Inductive sensors read how far a screwdriver bit has been pushed back by looking at the rim of this part, which rides along the spindle on a plastic bush. Measured back from the bush's flange, the bush offers a 9.06 mm seat from 0 to 6 mm, a spring of 11 mm outside diameter must press on the part at 6 mm with up to 11.4 N, and two M5 sensors, their faces 23.4 mm from the axis, switch when the rim's middle comes within 2 mm of 12.3 and 24 mm; both must be off at rest. The travel is 20 mm, the next part behind begins at 37 mm, the air is dry indoor air, and the yearly need is 120.

An inductive sensor sees steel best, so this is C45, turned, drilled and nickel plated against rust.

The rim is 46 mm across, which leaves 0.4 mm to the sensor faces. It is 2 mm thick and placed at the rear, from 4 to 6 mm, so its middle rests at 5 mm. That is 7.3 mm before the first sensor, well outside its 2 mm window. At full travel the rear face reaches 26 mm, clear of the part at 37.

A disc 2 mm thick would sit poorly on a plastic seat, so a hub 16 mm across and 4 mm long extends the 9 mm bore to 6 mm. The press fit has 0.06 mm of interference. The spring bears on the flat rear face.

Ten 5 mm holes on a 31 mm circle take about 3 g off the moving mass.

The part in build123d (millimetres):

```python
"""Rear disc."""

from build123d import *

LEAD_IN = 0.3
PITCH = {3: 0.5, 4: 0.7, 5: 0.8}
CLEARANCE = {3: 3.4, 4: 4.5, 5: 5.5}
COUNTERBORE = {3: 6, 4: 7.5}
COUNTERSINK = 6.8
DRILL_POINT = 0.3  # height of a 118 degree point, in diameters
REAR_DISC_D = 46
DISC_T = 2
DISC_HOLE = 5
DISC_HOLES = 10
DISC_PCD = 31
REAR_HUB_D = 16
REAR_HUB_L = 4
THRUST_D = 9


def stepped(start, steps, inside=False, lead=LEAD_IN):
    """(diameter, z) along a turned face, z from the station start. A step is (diameter, end station), or (diameter, end station, diameter there) for a cone; corners that stand out get a lead-in."""
    way, points, y = -1 if inside else 1, [], start
    for k, (d, end, *cone) in enumerate(steps):
        last = cone[0] if cone else d
        before = k == 0 or way * (d - steps[k - 1][-1 if len(steps[k - 1]) > 2 else 0]) > 2.5 * lead
        after = k == len(steps) - 1 or way * (last - steps[k + 1][0]) > 2.5 * lead
        points += [(d - way * 2 * lead, y), (d, y + lead)] if before and not cone else [(d, y)]
        points += [(last, end - lead), (last - way * 2 * lead, end)] if after and not cone else [(last, end)]
        y = end
    return [(round(d, 3), round(y - start, 3)) for k, (d, y) in enumerate(points) if k == 0 or (d, y) != points[k - 1]]


REAR_DISC_OUT, REAR_DISC_IN = stepped(0, [(REAR_HUB_D, REAR_HUB_L), (REAR_DISC_D, REAR_HUB_L + DISC_T)]), stepped(0, [(THRUST_D, REAR_HUB_L + DISC_T)], True)


def outline(corners):
    """A sketch through corners (u, v) or (u, v, radius)."""
    area = sum(a[0] * b[1] - a[1] * b[0] for a, b in zip(corners, corners[1:] + corners[:1]))
    with BuildSketch(mode=Mode.PRIVATE) as sketch:
        Polygon(*[c[:2] for c in corners[:: 1 if area > 0 else -1]], align=None)
        for u, v, *radius in corners:
            if radius:
                fillet(sketch.vertices().sort_by_distance((u, v, 0))[0], radius[0])
    return sketch.sketch


def half_section(outside, inside=()):
    """The sketch that a turned piece is revolved from."""
    if not inside:
        inside = [(0, outside[0][1]), (0, outside[-1][1])]
    elif inside[-1][0] == 0:
        inside = [*inside, (0, outside[-1][1])]
    return Plane.XZ * outline([(d / 2, z) for d, z in [*outside, *inside[::-1]]])


def hole_section(row):
    """(diameter, depth) down one hole of a row; a blind hole ends in the drill's point."""
    if row.kind == "counterbore":
        return [(COUNTERBORE[row.d], 0), (COUNTERBORE[row.d], row.sunk), (CLEARANCE[row.d], row.sunk), (CLEARANCE[row.d], row.depth)]
    if row.kind == "countersink":
        return [(COUNTERSINK, 0), (CLEARANCE[row.d], (COUNTERSINK - CLEARANCE[row.d]) / 2), (CLEARANCE[row.d], row.depth)]
    mouth = [(row.d + 2 * LEAD_IN, 0), (row.d, LEAD_IN)] if row.kind == "ream" else [(row.d, 0)]
    if row.through:
        return [*mouth, (row.d, row.depth)]
    core, depth = pilot(row)
    return [*mouth, (row.d, row.depth), (core, row.depth), (core, depth), (0, depth + DRILL_POINT * core)]


def pilot(row):
    """The drill that goes ahead of a tap or reamer, and its depth."""
    if row.kind == "tap":
        return round(row.d - PITCH[row.d], 1), row.depth + 2 * PITCH[row.d]
    return round(row.d - 0.2, 1), row.depth + 0.7


def cut_holes(rows, origin=Vector()):
    for row in rows:
        wall = hole_section(row)
        section = outline([(0, 0), *[(d / 2, z) for d, z in wall]] + ([(0, wall[-1][1])] if row.through else []))
        with Locations(*[Plane(Vector(at) - origin, z_dir=row.way) for at in row.at]):
            add(Solid.revolve((Plane.XZ * section).face(), 360, Axis.Z), mode=Mode.SUBTRACT)


outside = REAR_DISC_OUT
inside = REAR_DISC_IN
holes = ()

with BuildPart() as flag:
    revolve(half_section(outside, inside), Axis.Z)
    with BuildSketch(Plane.XY.offset(outside[-1][1])):
        with PolarLocations(DISC_PCD / 2, DISC_HOLES):
            Circle(DISC_HOLE / 2)
    extrude(amount=-DISC_T, mode=Mode.SUBTRACT)
    cut_holes(holes)

result = flag.part
```
